Inside an oil-filled drum motor, this fixed part joins the gear housing to the rear motor flange and holds the stator. With the gear housing's joint as datum, a 95.94 mm register enters 3 mm and four M5 screws on a 106 mm circle enter about 9 mm. The stator core, 107.09 mm across, is pressed in and lies from 33 to 108 mm. Its winding heads are 92 mm across and stand out 26 mm at each end; oil must reach them. At 157 mm the motor flange seats with a 109.94 mm spigot, 4.5 mm long. Its screws pull on a loose ring, 109.6 mm across and 8 mm thick, behind a snap ring 112.5 mm across that lies from 150 to 152 mm. A drum of 119 mm bore turns round it all. Stator torque peaks at about 11 N m. Yearly quantity: 600.

The casing has to keep rotor and stator concentric, so both registers and the core's seat are bored in one steel tube. S235 is enough for 11 N m.

Outside it is 116 mm, 1.5 mm clear of the drum. The bores step up from the gear end: 96, 107, 108 and 110 mm. The core therefore goes in from the open end, passes freely through the 108 mm length, and is pressed only over its own 75 mm against a shoulder. The 96 mm end leaves a 10 mm wall, thick enough for M5 threads tapped straight into it. At the other end the wall is only 3 mm, hence the loose ring, which gets 0.5 mm of play between its shoulder and the snap ring.

Eight windows of 16 mm, four round each winding head at 20 and 122 mm, let the oil in.

CAD program (build123d, mm):

```python
"""Stator casing."""

from math import cos, radians, sin
from build123d import *

CLAMP_GAP = 0.5
SNAP_T = 2
SNAP_DEPTH = 1.25
CLAMP_T = 8
CASING_D, CASING_L, CASING_BORE, CASING_WAY, CASING_MOUTH, CASING_PCD = 116, 157, 96, 108, 110, 106
MOTOR_SCREWS, CASING_TAP_DEPTH, WINDOW_D, WINDOW_Z = 4, 15, 16, (20, 122)
STATOR_D = 107
STACK_L = 75
STACK_Z = 33
MOTOR_SPIGOT_L = 4.5
X_CASING = -52
X_MOTOR = X_CASING + CASING_L
X_MOTOR_SNAP = X_MOTOR - MOTOR_SPIGOT_L - CLAMP_GAP - SNAP_T
UP = (Align.CENTER, Align.CENTER, Align.MIN)


def polar(r, angle):
    return r * cos(radians(angle)), r * sin(radians(angle))


def bolt_circle(d, count, start=0):
    return [polar(d / 2, start + 360 * k / count) for k in range(count)]


CASING_HOLES = bolt_circle(CASING_PCD, MOTOR_SCREWS, 45)


def half_section(*corners):
    """Sketch to revolve about Z. A corner is (diameter, z), or (diameter, z, chamfer or fillet, size)."""
    with BuildSketch(Plane.XZ) as outline:
        Polygon(*[(d / 2, z) for d, z, *_ in corners], align=None)
        for d, z, blend, size in (corner for corner in corners if len(corner) == 4):
            blend(outline.vertices().sort_by_distance((d / 2, z, 0))[0], size)
    return outline.sketch


stack_end, shoulder = STACK_Z + STACK_L, X_MOTOR_SNAP - CLAMP_T - CLAMP_GAP - X_CASING
with BuildPart() as casing:
    revolve(half_section(
        (CASING_BORE, 0, chamfer, 0.5), (CASING_D, 0, chamfer, 0.5), (CASING_D, CASING_L, chamfer, 0.5),
        (CASING_MOUTH, CASING_L, chamfer, 0.5), (CASING_MOUTH, shoulder), (CASING_WAY, shoulder),
        (CASING_WAY, stack_end + 2), (STATOR_D, stack_end), (STATOR_D, STACK_Z), (CASING_BORE, STACK_Z)), Axis.Z)
    with Locations((0, 0, X_MOTOR_SNAP - X_CASING)):
        Cylinder(CASING_MOUTH / 2 + SNAP_DEPTH, SNAP_T, align=UP, mode=Mode.SUBTRACT)
    with Locations([(0, 0, z) for z in WINDOW_Z]), PolarLocations(CASING_D / 2, MOTOR_SCREWS):
        Cylinder(WINDOW_D / 2, CASING_D / 2, rotation=(0, 90, 0), mode=Mode.SUBTRACT)  # oil reaches the winding here
    with Locations(CASING_HOLES):
        Hole(5 / 2, CASING_TAP_DEPTH)  # M5

result = casing.part
```
